Please design the anticlockwise propeller for a small caged indoor quadcopter. It goes on a plain steel motor shaft, 1.0 mm in diameter, that stands 6 mm out of the motor. Take the shaft's free end as z = 0, z up. The cage wall comes within 16.5 mm of the axis, or 16 mm below z = -3.5, and the roof lies at z = 3. Hooks over the motor rise to z = -4.9 between radii of 2.7 and 5.5 mm, and the motor's front bush inside them to z = -5.5. Beyond a radius of 6.5 mm it is free down to z = -9.

It must lift 10 g at 29,500 rpm and 16.5 g at full throttle. Speed peaks at 42,000 rpm and torque at 0.88 mN m. It will hit furniture. Fitters must tell it from its clockwise twin at a glance. The presses do not fill broad sections under 0.6 mm. We need 400,000 a year.

Lift from a small disc calls for all the diameter there is: 31 mm leaves 1 mm to the wall. Three blades, about 8 mm wide near mid-radius, put enough area in it. They are cambered, and their angle falls from about 30 degrees near the hub to about 20 at the tip, because the tip moves faster.

I mould it in PA6, which flows well into thin blades and survives knocks. The blades are 0.65 mm thick in the middle, just above what the presses fill, and thinner at the edges.

The hub is a press fit with a 0.95 ± 0.03 mm bore, gripping over 3 mm below a flush top. At the least interference, 0.02 mm, I reckon on 20 MPa over 9.4 mm². With friction of 0.2 that holds 38 N, or 19 mN m, before creep. A 2 mm funnel starts the shaft, in a spigot slim enough to pass between the hooks. Two dots on a blade mark the hand.

CAD program (CadQuery, mm):

```python
"""Propeller CCW."""

import math
import cadquery as cq

LEAD_IN = 0.3
SHAFT_D = 1
HUB_PRESS = 0.05
DOTS = 2
DOT_D, DOT_H, DOT_PITCH, DOT_AT = 0.9, 0.15, 1.5, (5.5, -0.3)
PROP_D = 31
HUB_D, HUB_H, SPIGOT_D, HUB_L = 5, 3, 2.6, 5
HUB_LEAD = 2  # the bore's funnel; the rest of it grips the shaft
BLADES = 3
BLADE_ROOT = 1.2
BLADE_LEAD = [(BLADE_ROOT, 1.2), (5.5, 2.3), (9, 2.7), (PROP_D / 2, 1.8)]  # along the blade, ahead of its axis
BLADE_TRAIL = [(PROP_D / 2, -1.9), (8.6, -5.6), (3, -2), (BLADE_ROOT, -1.4)]
BLADE_TIP_R, BLADE_HEEL_R = 1.2, 2
BLADE_AHEAD, BLADE_BEHIND, BLADE_CAMBER = 3.4, -6, 0.6  # the camber line runs past the widest chord
BLADE_SECTIONS = [  # radius, level and angle of the camber line; the section's nose and tail
    (0.5, 0.2, 32, 1.3, -1.5),
    (3, 0, 31, 1.9, -2.4),
    (5.5, -0.1, 30, 2.5, -3.9),
    (8.5, -0.2, 27, 2.9, -5.6),
    (11, -0.25, 25, 2.8, -4.7),
    (13.5, -0.3, 23, 2.5, -3.2),
    (16.5, -0.4, 20, 1.8, -1.6),
]
BLADE_T, BLADE_EDGE_T = 0.65, 0.25  # the outline trims the edges back to about 0.35; a thinner blade would not fill, even in nylon
AEROFOIL = [(0, 0), (0.08, 0.75), (0.25, 1), (0.45, 1), (0.65, 0.97), (0.85, 0.72), (1, 0)]  # share of the chord, share of the swell over the edges' thickness


def dots():
    """Where the dots that mark a hand lie in their row."""
    return [(k - (DOTS - 1) / 2) * DOT_PITCH for k in range(DOTS)]


def blade_plan():
    """The blade's outline, with the leading corner of its tip rounded."""
    lead = cq.Edge.makeSpline([cq.Vector(x, y, 0) for x, y in BLADE_LEAD])

    def tip_centre(share):
        """The centre of a tip-sized circle that touches the leading edge from inside."""
        along = lead.tangentAt(share)
        return lead.positionAt(share) + cq.Vector(along.y, -along.x, 0) * BLADE_TIP_R

    # the tip's arc touches the leading edge and the blade's end
    low, high = 0.5, 1.0
    for _ in range(50):
        share = (low + high) / 2
        if tip_centre(share).x < PROP_D / 2 - BLADE_TIP_R:
            low = share
        else:
            high = share
    centre = tip_centre(share)
    lead = lead.trim(lead.paramAt(0.0), lead.paramAt(share))
    start = lead.endPoint()
    end = cq.Vector(PROP_D / 2, centre.y, 0)
    middle = centre + ((start - centre) + (end - centre)).normalized() * BLADE_TIP_R

    corners = [end, *(cq.Vector(x, y, 0) for x, y in BLADE_TRAIL), cq.Vector(*BLADE_LEAD[0], 0)]
    sides = [cq.Edge.makeLine(a, b) for a, b in zip(corners, corners[1:])]
    return cq.Wire.assembleEdges([lead, cq.Edge.makeThreePointArc(start, middle, end), *sides])


def camber(level, angle, y):
    """The level of a blade's camber line, y ahead of the blade's axis."""
    share = (BLADE_AHEAD - y) / (BLADE_AHEAD - BLADE_BEHIND)
    return level - (BLADE_AHEAD - y) * math.tan(math.radians(angle)) + 4 * BLADE_CAMBER * share * (1 - share)


def make_blade():
    """A cambered aerofoil along x, with a rounded nose and a feathered tail."""
    sections = []
    for radius, level, angle, nose, tail in BLADE_SECTIONS:
        stations = [(nose + share * (tail - nose), (BLADE_EDGE_T + swell * (BLADE_T - BLADE_EDGE_T)) / math.cos(math.radians(angle))) for share, swell in AEROFOIL]
        back, face = ([(y, camber(level, angle, y) + way * t / 2) for y, t in stations] for way in (1, -1))
        section = (
            cq.Workplane("YZ", origin=(radius, 0, 0))
            .spline(back)
            .lineTo(*face[-1])
            .spline(face[::-1])
            .close()
        )
        sections.append(section.val())
    wing = cq.Workplane(obj=cq.Solid.makeLoft(sections))
    tip, heel = BLADE_TRAIL[:2]
    outline = (
        cq.Workplane("XY")
        .add(blade_plan()).toPending()
        .extrude(-PROP_D)
        .edges(cq.selectors.NearestToPointSelector((*tip, -PROP_D / 2))).fillet(BLADE_TIP_R)
        .edges(cq.selectors.NearestToPointSelector((*heel, -PROP_D / 2))).fillet(BLADE_HEEL_R)
    )
    return wing.intersect(outline)


def propeller():
    """The hub's top is z = 0. It is pressed on with a flat pad, which stops on the shaft's end when the two are flush."""
    ball = (DOT_D ** 2 / 4 + DOT_H ** 2) / (2 * DOT_H)
    blade = make_blade()
    rotor = (
        cq.Workplane("XY")
        .circle(HUB_D / 2).extrude(-HUB_H)
        .union(cq.Workplane("XY").circle(SPIGOT_D / 2).extrude(-HUB_L))
    )
    for k in range(BLADES):
        rotor = rotor.union(blade.rotate((0, 0, 0), (0, 0, 1), k * 360 / BLADES))

    bore_r = (SHAFT_D - HUB_PRESS) / 2
    rotor = rotor.cut(cq.Workplane("XY").circle(bore_r).extrude(-HUB_L))
    funnel = cq.Solid.makeCone((SHAFT_D + LEAD_IN) / 2, bore_r, HUB_LEAD, cq.Vector(0, 0, -HUB_L))
    rotor = rotor.cut(cq.Workplane(obj=funnel))

    for at in dots():
        above = cq.Vector(DOT_AT[0] + at, DOT_AT[1], 0)
        below = above - cq.Vector(0, 0, PROP_D)
        inside = cq.Edge.makeLine(above, below).intersect(blade.val())
        point = max((v.Center() for v in inside.Vertices()), key=lambda p: p.z)
        back = blade.val().facesIntersectedByLine(above.toTuple(), (0, 0, -1))[0]
        centre = point + back.normalAt(point) * (ball - DOT_H)
        rotor = rotor.cut(cq.Workplane("XY", origin=centre.toTuple()).sphere(ball))
    return rotor


result = propeller()
```
